This piece hangs from a robot's turret and pushes a loose stop ring round when the waist nears the end of its travel. It is held in a 50 mm bore, 70 mm deep, that opens downward; the base's deck passes 90 mm below the bore's mouth, the ring's tab fills the lowest 30 mm of that gap, and a rubber buffer sleeve, 49 mm in the bore and 40 mm long, must sit where the tab strikes. In a crash it takes 85 kN sideways, centred 74 mm below the mouth, after which the turret is lifted off and the piece renewed; 300 are made a year.

Bending at the bore's mouth decides everything. With the full 50 mm as diameter, 85 kN × 74 mm / 12,270 mm³ gives 512 MPa. Mild steel would fold, so the pin is 42CrMo4, quenched and tempered to about 650 MPa yield.

It is a plain cylinder, turned from bar, with one milled flat. A step or groove all round near the mouth would only raise the stress there. Of its 158 mm, 70 fill the bore and 88 stand out, which leaves 2 mm over the deck and covers nearly the whole tab. The diameter is 50.06 mm, so it presses in and needs no screw or clip. The bore is blind, though, and with a full cylinder, if none leaks, the air shut in it reaches 140 bar with 0.5 mm to go and pushes back with 27 kN. So a flat, 0.5 mm deep, runs along the first 75 mm from the pin's inner end and lets the air out past the mouth; it is set toward the waist's axis, where the sideways load puts no bending stress. The buffer stretches over the free end by 1 mm and grips by itself.

A pressed pin must also come out again. An M16 thread, 28 mm deep, in the free end takes a puller, and it ends well short of the highly stressed section. At its tightest the fit presses with about 76 MPa on the 10,300 mm² that the flat leaves, which at a friction of 0.12 takes 94 kN to draw. An M16 screw of class 8.8 has a proof load of only 91 kN, so the puller's screw must be of class 12.9, with 152 kN.

The model, in build123d:

```python
"""Waist stop pin. The bore's mouth is at z = 0, and +z points down to the deck, so the free end is on top here."""

from dataclasses import dataclass
from build123d import *

PITCH = {3: 0.5, 4: 0.7, 5: 0.8, 6: 1, 8: 1.25, 10: 1.5, 12: 1.75, 16: 2, 20: 2.5, 24: 3}
PLAY = 0.04  # between a key and its keyway
CENTRE = ((0, 0),)


def spread(at, points, z=0):
    return [at * Pos(x, y, z) for x, y in points]


def up(z):
    return Pos(0, 0, z)


@dataclass
class Turned:
    """A round piece from z = start: steps of (diameter, up to z) outside and inside, with its edges broken; a cone has two diameters.
    Grooves (outside) and recesses (inside) are (diameter, from, to); threads are (male, diameter, pitch, from, to)."""
    start: float
    outside: list
    inside: list = ()
    edge: float = 0.5
    grooves: list = ()
    recesses: list = ()
    threads: list = ()
    end_hole: object = None

    @property
    def end(self):
        return self.outside[-1][1]

    def outline(self):
        """Its half section as (diameter, z)."""
        ends = lambda size: size if isinstance(size, tuple) else (size, size)
        line = lambda steps: [*dict.fromkeys((d / 2, z) for (size, end), begin in zip(steps, [self.start, *(z for _, z in steps)]) for d, z in zip(ends(size), (begin, end)))]
        points = [Vector(p) for p in line(self.outside) + line(self.inside or [(0, self.end)])[::-1]]
        section = []
        for a, b, c in zip(points[-1:] + points, points, points[1:] + points[:1]):
            size = min(self.edge, (a - b).length / 2, (c - b).length / 2)
            broken = b.X and size > 0.1 and (b - a).cross(c - b).Z > 0 and not (b - a).dot(c - b)
            section += [b + (a - b).normalized() * size, b + (c - b).normalized() * size] if broken else [b]
        return [(2 * p.X, p.Y) for p in section]

    def build(self):
        turn(self.outline())
        for d, z0, z1 in self.grooves:
            rod(2 * d, z0, z1, bore=d, mode=Mode.SUBTRACT)
        for d, z0, z1 in self.recesses:
            rod(d, z0, z1, mode=Mode.SUBTRACT)
        if self.end_hole:
            cut(up(self.end), self.end_hole)

    def listed(self):
        return [{"male": male, "d": d, "pitch": pitch, "from": [0, 0, z0], "to": [0, 0, z1]} for male, d, pitch, z0, z1 in self.threads]


def turn(outline, at=Location(), mode=Mode.ADD):
    """Revolves a half section of (diameter, z) about the normal of a face."""
    with BuildSketch(Plane.XZ, mode=Mode.PRIVATE) as section:
        Polygon(*[(d / 2, z) for d, z in outline], align=None)
    solid = revolve(section.sketch, Axis.Z, mode=Mode.PRIVATE)
    solids = Compound([place * solid for place in (at if isinstance(at, list) else [at])])
    return solids if mode == Mode.PRIVATE else add(solids.solids(), mode=mode)


def rod(d, z0, z1, at=Location(), mode=Mode.ADD, bore=0):
    return turn([(bore, z0), (d, z0), (d, z1), (bore, z1)], at, mode)


def outline(points, radius=0, at=Location()):
    with BuildSketch(Plane(at), mode=Mode.PRIVATE) as sketch:
        Polygon(*points, align=None)
        if radius:
            fillet(sketch.vertices(), radius)
    shape = sketch.sketch.face()
    return shape if shape.normal_at().dot(Plane(at).z_dir) > 0 else -shape


def box(x0, x1, y0, y1):
    return [(x0, y0), (x1, y0), (x1, y1), (x0, y1)]


@dataclass
class Tapped:
    """Tapped holes; a blind one is drilled three pitches deeper."""
    m: float
    depth: float
    points: list = CENTRE
    z: float = 0
    through: bool = False
    pitch: float = 0

    def __post_init__(self):
        self.pitch = self.pitch or PITCH[self.m]
        self.core = round(self.m - self.pitch + 0.001, 1)
        self.drilled = self.depth + 3 * self.pitch
        self.point = 0.18 * self.core * (self.core <= 25)

    def room(self, at):
        rest = [(0, -self.depth)] if self.through else [(0, -self.drilled - self.point), (self.core, -self.drilled), (self.core, -self.depth)]
        return turn([*rest, (self.m, -self.depth), (self.m, 0), (0, 0)], spread(at, self.points, self.z), Mode.PRIVATE)

    def listed(self, at=Location()):
        return [{"male": False, "d": self.m, "pitch": self.pitch, "from": [*p.position], "to": [*(p * up(-self.depth)).position]} for p in spread(at, self.points, self.z)]


def cut(at, *features):
    add([solid for feature in features for solid in feature.room(at).solids()], mode=Mode.SUBTRACT)


def machine(sides):
    """Cuts the features of each face: {name: (face, features)}."""
    for at, features in sides.values():
        cut(at, *features)


KEYS = {6: (6, 3.5, 2.8, 18), 8: (7, 4, 3.3, 18), 10: (8, 5, 3.3, 36)}  # DIN 6885, by width: height, depth in shaft and hub, length


def keyway(d, w, z0, z1):
    """In a hub; it is wider than the key by the play of a D10 slot."""
    half = (w + PLAY) / 2
    extrude(outline(box(0, d / 2 + KEYS[w][2], -half, half), 0, up(z0)), z1 - z0, mode=Mode.SUBTRACT)


TUB_H = 160
TURRET_Z = 250
STOP_D = 50
STOP_IN = 70
STOP_OUT = 60
PIN_FIT = 0.06
VENT_DEEP, VENT_L = 0.5, STOP_IN + 5  # a flat that lets the air out of the blind bore; it looks along -x, toward the waist's axis
PULLER = Tapped(16, 28)
STOP_PIN, WAIST_PIN = (Turned(-STOP_IN, [(STOP_D + PIN_FIT, out)], edge=1, end_hole=PULLER) for out in (STOP_OUT, TURRET_Z - TUB_H - 2))


def points(body, frame, *places):
    return [(body, (frame * Pos(*place)).position) for place in places]


shape = WAIST_PIN
sides = {}
teeth = ()
key = None

with BuildPart() as piece:
    shape.build()
    for row in teeth:
        row.cut()
    if key:
        keyway(*key)
    machine(sides)
    extrude(outline(box(-STOP_D, VENT_DEEP - (STOP_D + PIN_FIT) / 2, -STOP_D, STOP_D), 0, up(-STOP_IN)), VENT_L, mode=Mode.SUBTRACT)

result = piece.part
```
